On each of a robot vacuum's two side brushes, this part joins three nylon bristle tufts to a polypropylene hub that turns at 160 rpm; 80,000 are needed a year. Heights are from the floor, on the hub's axis: the hub's underside is flat at 8 mm and rounds up to its 26 mm outside, which is free up to 11.5; its floor is 1.6 mm thick with three 2.4 mm holes at 7.4 mm radius, in line with the tufts, and a central 7.4 mm recess must stay open for a screw. The tufts, 4 x 1.4 mm at the root, must emerge at 27 mm radius and 4.1 mm height, 120° apart, and point 15° down; on the side toward the roller, its fixed guard hangs over the arms' path from 22.8 mm radius on, down to about 6 mm; the part meets rug edges and door strips, and should give a few millimetres under 1 N at a tuft.

The arms must yield at every rug edge yet never let go of hub or tufts. TPE moulded over both does this in one shot, without glue or clips. But a TPE that bonds to polypropylene hardly bonds to nylon, and a smooth, straight root could slip out, so the rubber fills a 2 mm hole through each root's 1.4 mm thickness, 3 mm from its inner end. To let go, this key must shear at both faces, 6.3 mm² in all; at an assumed 4 MPa that takes about 25 N. The brush's drive pulls with at most 0.12 N m, or 4.4 N at 27 mm radius, but when a tuft is caught and the robot drives on, its wheels pull harder: with 3.1 kg on them and an assumed friction of 0.7, up to about 21 N. That leaves little to spare, so a pull test must confirm the hold. I ask the tufts' designer for the hole, and for roots fused solid over their whole 6 mm, so that the bristles it cuts stay held.

- Each arm is 6 mm wide and 3.2 mm thick. It runs level under the hub to about 18 mm radius, then slopes down 15° so that the tuft leaves it straight. The lowest edge stays 2.5 mm above the floor. With the roller's guard down to 6 mm, the top of the arm's end passes less than 0.2 mm under it, and the brush's end play of 0.2 mm uses that up, so they would rub. A thinner arm would keep only 0.4 mm of rubber over the tuft's root, so I ask the guard's designer to take 0.5 mm off the guard's underside there, with the rib at the mouth's end. The cut runs out to nothing at the front edge, which is only 0.6 mm thick and clears the arm by 0.5 mm or more. This leaves about 0.5 mm all along, and 0.3 mm when the end play is used up. Even then the arm's end can rise only about 0.6 mm under the guard, so on a rug it still rubs, and the few millimetres of give are missed there; to gain more, the guard's corner, and the mouth's corner beside it, must be drawn back out of the arms' path. That moves the opening in the robot's shell too, so I put this choice to the lead engineer. With TPE of about 85 Shore A (13 MPa) I estimate 4 mm of give under 1 N where the arm is clear of the guard, to be tested; a 60 A grade would give over three times as much.
- The tufts' roots sit 6 mm deep, with about 0.9 mm of rubber above and below.
- A 17 mm ring joins the arms and leaves the screw's recess open.
- Three keys pass through the hub's holes and end in 3.2 mm heads, so the hold doesn't rest on the bond alone.
- Each arm's root follows the hub's rounding up to about 10.5 mm, which backs the arm when it is dragged sideways.

CAD program (build123d, mm):

```python
"""Brush arms. Soft rubber, moulded over the hub and the tufts' roots; an arm should give about 4 mm under 1 N, and ride over rugs and sills."""

import math
from build123d import *

CUT = Mode.SUBTRACT
DRAFT = 1
HUB_D = 26
HUB_Z = 8
HUB_WAIST = 11.5
HUB_TOP = 16
HUB_RECESS = 7.4
ARM_R, ARM_W, ARM_T, ARM_Z, ARM_RING, TUFT_TILT = 27, 6, 3.2, 4.1, 17, 15  # soft arms, whose ends point the tufts at the floor
SIDE_TUFT_ROOT, ARM_KEYS = (4, 1.4, 6), (2.4, 7.4)  # width, thickness and depth of a tuft in its arm; size and radius of the keys in the hub
TUFT_HOLE = (2, 3)  # size of the hole through a tuft's root, and its distance from the root's inner end


def polar(r, degrees, about=(0, 0)):
    return (about[0] + r * math.cos(math.radians(degrees)), about[1] + r * math.sin(math.radians(degrees)))


def slope(degrees):
    return math.tan(math.radians(degrees))


def wrap(circles, grow=0):
    """The face inside a band laid anticlockwise round circles (x, y, r); a negative r is a hollow corner."""
    circles = [(x, y, r + grow) for x, y, r in circles]
    ways = [math.degrees(math.atan2(b[1] - a[1], b[0] - a[0]) - math.acos((a[2] - b[2]) / math.dist(a[:2], b[:2])))
            for a, b in zip(circles, circles[1:] + circles[:1])]
    edges = []
    for k, (x, y, r) in enumerate(circles):
        come, go, after = ways[k - 1], ways[k], circles[(k + 1) % len(circles)]
        if r:
            half = (go - come) % 360 / 2 if r > 0 else -((come - go) % 360) / 2
            edges.append(Edge.make_three_point_arc(*(polar(r, a, (x, y)) for a in (come, come + half, go))))
        edges.append(Edge.make_line(polar(r, go, (x, y)), polar(after[2], go, after)))
    return Face(Wire(edges))


def outline(corners, grow=0):
    """The face inside corners (x, y) or (x, y, radius), moved out by grow."""
    points = [Vector(*c[:2]) for c in corners]
    if sum(a.cross(b).Z for a, b in zip(points, points[1:] + points[:1])) < 0:
        points, corners = points[::-1], corners[::-1]
    circles = []
    for k, p in enumerate(points):
        come, go = (p - points[k - 1]).normalized(), (points[(k + 1) % len(points)] - p).normalized()
        out = Vector(come.Y + go.Y, -come.X - go.X) / (1 + come.dot(go))
        bend = math.copysign(1, come.cross(go).Z)
        r = bend * max(corners[k][2] + bend * grow, 0.4) if len(corners[k]) > 2 and corners[k][2] else 0
        centre = p + out * (grow - r)
        circles.append((centre.X, centre.Y, r))
    return wrap(circles)


def rect(x0, x1, y0, y1, r=0, grow=0):
    return outline([(x0, y0, r), (x1, y0, r), (x1, y1, r), (x0, y1, r)], grow)


def disc(d, at=(0, 0)):
    return Face(Wire.make_circle(d / 2, Plane((at[0], at[1], 0))))


def link(a, b, d):
    return wrap([(*a, d / 2), (*b, d / 2)])


def oblong(length, width, grow=0):
    return link(((width - length) / 2, 0), ((length - width) / 2, 0), width + 2 * grow)


def flipped(corners, side):
    return [(side * c[0], *c[1:]) for c in corners]


def pad(faces, z0, z1, draft=DRAFT, mode=Mode.ADD, on=Plane.XY, r=0):
    """Extrudes sketches from z0, where they have their size, to z1; the draft narrows them on the way, and r rounds the edges at z1."""
    solids = []
    for face in faces if isinstance(faces, list) else [faces]:
        face = face if face.normal_at().Z > 0 else -face
        solid = Solid.extrude_taper(face, (0, 0, abs(z1 - z0)), draft) if draft else Solid.extrude(face, (0, 0, abs(z1 - z0)))
        solid = solid.fillet(r, solid.edges().group_by(Axis.Z)[-1]) if r else solid
        solids.append((solid if z1 > z0 else solid.mirror(Plane.XY)).moved(on.offset(z0).location))
    return solids if mode == Mode.PRIVATE else add(solids, mode=mode)


def turned(profile, places=((0, 0),), mode=Mode.ADD, on=Plane.XY):
    """Revolves corners (r, z) about z at each place."""
    solid = Solid.revolve(Plane.XZ * outline(profile), 360, Axis.Z)
    add([solid.moved(on.location * Pos(*at)) for at in places], mode=mode)


SIDEWAYS = Plane.YZ


def tuft_seat(turn):
    """The frame of a side tuft: x runs out along it from the arm's end, down toward the floor."""
    return Rot(0, 0, turn) * Pos(ARM_R, 0, ARM_Z) * Rot(0, TUFT_TILT, 0)


ARM_LEVEL = HUB_Z - ARM_T / 2
ARM_LINE = [(HUB_RECESS / 2 + 1.5, ARM_LEVEL), (ARM_R - (ARM_LEVEL - ARM_Z) / slope(TUFT_TILT), ARM_LEVEL), (ARM_R, ARM_Z)]  # middle of an arm: radius, height
ARM_KEY_PLACES = [polar(ARM_KEYS[1], 120 * k) for k in range(3)]
HUB_FLOOR = HUB_Z + 1.6
HUB_PROFILE = [(0, HUB_Z), (10, HUB_Z, 6), (HUB_D / 2, HUB_Z + 2.4, 2), (HUB_D / 2, HUB_WAIST), (HUB_D / 2 - 0.1, HUB_TOP), (0, HUB_TOP)]


def tuft_root(length):
    """A side tuft as it lies in the mould: straight, and so far out of its arm."""
    w, t, depth = SIDE_TUFT_ROOT
    return pad(oblong(w, t), -depth, length, 0, Mode.PRIVATE, SIDEWAYS)[0]


w, t = ARM_W / 2, ARM_T / 2
half = [(w - 0.3, -t), (w, 0), (w - 0.3, t)]
section = outline(half + flipped(half, -1)[::-1])
with BuildPart() as arms:
    with PolarLocations(0, 3):
        add(Solid.make_loft([(SIDEWAYS.offset(x) * Pos(0, z) * section).outer_wire() for x, z in ARM_LINE], ruled=True))
    turned([(HUB_RECESS / 2, HUB_Z), (ARM_RING / 2, HUB_Z), (ARM_RING / 2 + 0.1, ARM_LEVEL), (ARM_RING / 2 - 2, HUB_Z - ARM_T), (HUB_RECESS / 2 + 0.1, HUB_Z - ARM_T)])
    with BuildPart():  # roots, which follow the hub's rounding
        with PolarLocations(0, 3):
            pad(rect(ARM_LINE[0][0], HUB_D, -w - 0.2, w + 0.2), HUB_WAIST, HUB_Z - ARM_T)
        pad(disc(HUB_D - 0.4), HUB_WAIST, HUB_Z - ARM_T, DRAFT, Mode.INTERSECT)
        turned(HUB_PROFILE, mode=CUT)
    key, head = ARM_KEYS[0] / 2, ARM_KEYS[0] / 2 + 0.4  # headed keys through the hub's floor
    turned([(0, HUB_Z), (key, HUB_Z), (key, HUB_FLOOR), (head, HUB_FLOOR), (head - 0.1, HUB_WAIST), (0, HUB_WAIST)], ARM_KEY_PLACES)
    add([tuft_seat(120 * k) * tuft_root(1) for k in range(3)], mode=CUT)
    # keys that fill the holes in the tufts' roots, as the rubber hardly bonds to nylon
    tuft_key = pad(disc(TUFT_HOLE[0], (TUFT_HOLE[1] - SIDE_TUFT_ROOT[2], 0)), -1, 1, 0, Mode.PRIVATE)[0]
    add([tuft_seat(120 * k) * tuft_key for k in range(3)])

result = arms.part
```
